Each leg of a welding table comes off for shipping. This part closes the top of the leg and joins it to the table.

Measure from the face that bears on the table. Above it is a steel pad 22 mm thick with an M42 x 2 thread right through. Below it, the leg tube begins 28 mm down: 76.1 mm outside, 5 mm wall, with an unmachined bore of nominally 66.1 mm. The part stays in the tube for good.

One leg may have to bear 20 kN by itself. A 2 kN side push may also pass through that leg to the floor, up to 528 mm below the bearing face. The leg is tightened to 200 N m with a 16 mm round bar, and must then stand square to the pad.

It works indoors among spatter, dust and knocks. Plan for 1,200 a year.

A broad seat carries the weight and a stud holds the leg to it. The 76.1 mm rim is flush with the tube. Inside its 1 mm chamfer the seat bears on about 2,930 mm², so 20,000 N presses with only 7 MPa.

The M42 x 2 stud is 21 mm long and ends 1 mm inside the pad. At its root, a neck 39 mm across and 4 mm long lets the threading tool run out, so the seat can pull up flat. If the neck alone took the side push, 2,000 N x 528 mm / 5,820 mm³ = 181 MPa, about half of S355's yield.

Below the 28 mm rim, a 64 mm spigot enters the tube by 15 mm. Its 1 mm of play a side allows for the unmachined bore, and it backs the weld. S355 bar suits that weld. Seat and stud are turned in one chucking, so the seat pulls up flat. The loose spigot can't align the tube, so the tube is clamped square to the seat for welding, which keeps the leg square.

A 16.5 mm hole, 30 mm deep at mid-rim, takes the bar. A 16 mm hole would leave a 16 mm bar no play, and the wider one still leaves 5.75 mm of rim above and below it. The leg is powder-coated with its thread, seat and bar hole masked.

The part in OpenSCAD (millimetres):

```openscad
// Leg head. Closes the top of a leg, which screws into its pad by the stud; the origin is in the seat.

$fn = 96;

PAD_T = 22;
LEG_D = 76.1;
STUD_THREAD = 42;
STUD_L = PAD_T - 1;
STUD_NECK_D = 39;
STUD_NECK_L = 4;
THREAD_LEAD = 1.5;
PLUG_D = 64;  // the spigot enters the narrowest bore that such tube has
PLUG_IN = 15;
PLUG_LEAD = 1;
HEAD_RIM = 28;
LEG_TOMMY = [16.5, 30];  // diameter, with play for a 16 mm bar, and depth

eps = 0.1;

module section() {
    polygon([
        [0, -HEAD_RIM - PLUG_IN],
        [PLUG_D / 2 - PLUG_LEAD, -HEAD_RIM - PLUG_IN],
        [PLUG_D / 2, -HEAD_RIM - PLUG_IN + PLUG_LEAD],
        [PLUG_D / 2, -HEAD_RIM],
        [LEG_D / 2, -HEAD_RIM],
        [LEG_D / 2, -PLUG_LEAD],
        [LEG_D / 2 - PLUG_LEAD, 0],
        [STUD_NECK_D / 2, 0],
        [STUD_NECK_D / 2, STUD_NECK_L],
        [STUD_THREAD / 2, STUD_NECK_L],
        [STUD_THREAD / 2, STUD_L - THREAD_LEAD],
        [STUD_THREAD / 2 - THREAD_LEAD, STUD_L],
        [0, STUD_L]
    ]);
}

module head() {
    difference() {
        rotate_extrude() section();
        translate([LEG_D / 2 - LEG_TOMMY[1], 0, -HEAD_RIM / 2])
            rotate([0, 90, 0])
                cylinder(d = LEG_TOMMY[0], h = LEG_TOMMY[1] + eps);
    }
}

head();
```
